Under each shelf of a plant stand sits a bracket that holds the shelf's clamp and rides on the mast. Fifteen a year.

Datum: mast axis, z = 0 at the shelf's underside, +x toward the pot. The mast is 42.2 mm across. The lowest bracket comes to rest on the fitting at the mast's foot, which is 49.5 mm across and ends 13.5 mm below the shelf. Two 3 mm wood screws, 30 mm long, come down through the 6 mm shelf at (-24.5, ±16.5).

The clamp is a 0.61 mm spring leaf. Its back face stands at x = -26.2, and it is 22 mm wide, narrowing to 10 mm at an M4 screw 7.75 mm below the shelf. The screw comes in from the back and runs in a 7 mm square nut in front of the leaf. The leaf must pivot 2 mm below the shelf and be free above that. The screw pulls with about 140 N and the pivot takes about 265 N.

With the screw slack, the empty shelf (0.12 kg) must stay where it is, yet slide by hand.

A C shape, open over 100° at the front, gives two springy arms. Each has a seat at 70° for a rubber pad 6 mm across, which the mast presses back by 0.35 mm. I estimate 5 N a pad. At a friction of 0.5 that holds 5 N against the shelf's 1.2 N; it is to be tested.

The bore is 42.4 mm, relieved by 0.4 mm at the back. The arms thin toward their tips, so that they bend along their length.

The back is flat and solid. A pocket in it follows the leaf's outline, and its floor also keeps the square nut from turning. The pocket's wall ends 2 mm below the shelf, and that edge is the pivot. The 4.3 mm of plastic behind the leaf takes the countersunk screw head.

The wood screws are too long. Past 6 mm of shelf and the 13.5 mm of bracket at that place, their sharp points stand out 10.5 mm below, where a hand slides the shelf. I ask the shelf's designer to change them to 3 x 16 mm, which puts 10 mm into the plastic and ends inside it, 3.5 mm above the underside. The 2.4 mm pilots suit the short screws, but run right through and would let a 30 mm one out below, so none of those may be fitted.

PETG, printed flat and solid, puts the layers along the arms, so bending does not pull them apart.

The model, in OpenSCAD:

```openscad
// Clip. C-shaped pipe clip with a flat back, in which the clamp's leaf and nut lie.
//
// The origin is on the mast's axis, level with the back's lower edge; the shelf's underside is at z = 15.5.
//
// Each arm springs a rubber pad onto the mast with 5 N, so that the empty shelf stays where it is while the screw is slack.

$fn = 192;
eps = 0.01;

PUSH = 0.3;
NUT_AF = 7;
CLEAR_M4 = 4.5;
PIPE_D = 42.2;
SHELF_SCREWS = [[-24.5, -16.5], [-24.5, 16.5]];
CLIP_W = 48;
CLIP_H = 15.5;
CLIP_BACK = 30.5;
CLIP_PLATE = 1.6;
CLIP_LIP = 2;
CLIP_BORE = 42.4;
CLIP_MOUTH = 100;
CLIP_TAPER = 1.2;  // the arms' outside is centred so far behind the bore, and they thin toward their tips
CLIP_RELIEF = 0.4;
CLIP_CHAMFER = 0.4;
CLIP_SINK_D = 8.4;
// a rubber pad inside each arm, and how far the mast presses it back
PAD_D = 6;
PAD_T = 1.5;
PAD_ANGLE = 70;
PAD_PRESS = 0.35;
LEAF_W = 22;
LEAF_X = -26.2;
TAIL_W = 10;
TAIL_L = (NUT_AF + PUSH) / 2;
TAIL_TAPER = 4.5;

mid = CLIP_H / 2;
tip = CLIP_MOUTH / 2;

function polar(r, angle) = [r * cos(angle), r * sin(angle)];

// Corners (y, z) of the leaf's upright part, about the screw.
function leaf_tail(play, top) =
    let (half = [
        [TAIL_W / 2 + play, -TAIL_L],
        [TAIL_W / 2 + play, 0],
        [LEAF_W / 2 + play, TAIL_TAPER],
        [LEAF_W / 2 + play, top]
    ])
    concat(half, [for (i = [3:-1:0]) [-half[i][0], half[i][1]]]);

module body_profile() {
    difference() {
        union() {
            translate([-CLIP_TAPER, 0]) circle(d = CLIP_W);
            translate([-CLIP_BACK, -CLIP_W / 2]) square([CLIP_BACK - CLIP_TAPER, CLIP_W]);
        }
        polygon([[0, 0], polar(CLIP_W, -tip), polar(CLIP_W, tip)]);
    }
}

module shelf_pads() {
    intersection() {
        translate([-CLIP_TAPER, 0]) circle(CLIP_W / 2 - 0.4);
        for (angle = [tip + 14, -tip - 14])
            translate(polar(CLIP_BORE / 2, angle)) circle(4);
    }
    for (p = SHELF_SCREWS)
        translate(p) circle(3.5);
    translate([-CLIP_BACK, -SHELF_SCREWS[1][1]])
        square([CLIP_BACK - CLIP_BORE / 2, 2 * SHELF_SCREWS[1][1]]);
}

module bore() {
    translate([0, 0, -eps])
        hull()
            for (x = [-CLIP_RELIEF, 0])
                translate([x, 0, 0]) cylinder(h = CLIP_H + 2 * eps, d = CLIP_BORE);
    // Chamfer on the bore's lower edge
    translate([0, 0, CLIP_LIP - eps])
        hull()
            for (x = [-CLIP_RELIEF, 0])
                translate([x, 0, 0])
                    cylinder(h = CLIP_CHAMFER + 2 * eps,
                             r1 = CLIP_BORE / 2 + CLIP_CHAMFER + eps,
                             r2 = CLIP_BORE / 2 - eps);
}

module clamp_screw() {
    translate([-CLIP_BACK, 0, mid])
        rotate([0, 90, 0]) {
            translate([0, 0, -eps]) cylinder(h = CLIP_BACK / 2 + eps, d = CLEAR_M4);
            translate([0, 0, -eps])
                cylinder(h = (CLIP_SINK_D - CLEAR_M4) / 2 + 2 * eps,
                         r1 = CLIP_SINK_D / 2 + eps,
                         r2 = CLEAR_M4 / 2 - eps);
        }
}

module clip() {
    difference() {
        union() {
            translate([0, 0, CLIP_LIP])
                linear_extrude(CLIP_H - 2 * CLIP_LIP) body_profile();
            translate([-CLIP_BACK, -CLIP_W / 2, 0])
                cube([CLIP_PLATE, CLIP_W, CLIP_H]);
            // The shelf lies on a pad across the back and one on each arm
            translate([0, 0, CLIP_H - CLIP_LIP - eps])
                linear_extrude(CLIP_LIP + eps) shelf_pads();
        }
        bore();
        for (side = [-PAD_ANGLE, PAD_ANGLE])
            rotate([0, 0, side])
                translate([PIPE_D / 2 - PAD_PRESS, 0, mid])
                    rotate([0, 90, 0])
                        cylinder(h = PAD_T, d = PAD_D + PUSH);
        // pilots for 3 x 16 wood screws, which end inside the plastic
        for (p = SHELF_SCREWS)
            translate([p[0], p[1], -eps])
                cylinder(h = CLIP_H + 2 * eps, d = 2.4);
        // The leaf's pocket: its floor keeps the square nut from turning, and the top edge of its wall is the leaf's fulcrum
        translate([LEAF_X, 0, mid])
            rotate([90, 0, 90])
                linear_extrude(-LEAF_X) polygon(leaf_tail(PUSH, mid + eps));
        translate([LEAF_X - 1, -LEAF_W / 2 - PUSH, CLIP_H - CLIP_LIP])
            cube([2, LEAF_W + 2 * PUSH, CLIP_LIP + eps]);
        clamp_screw();
    }
}

clip();
```
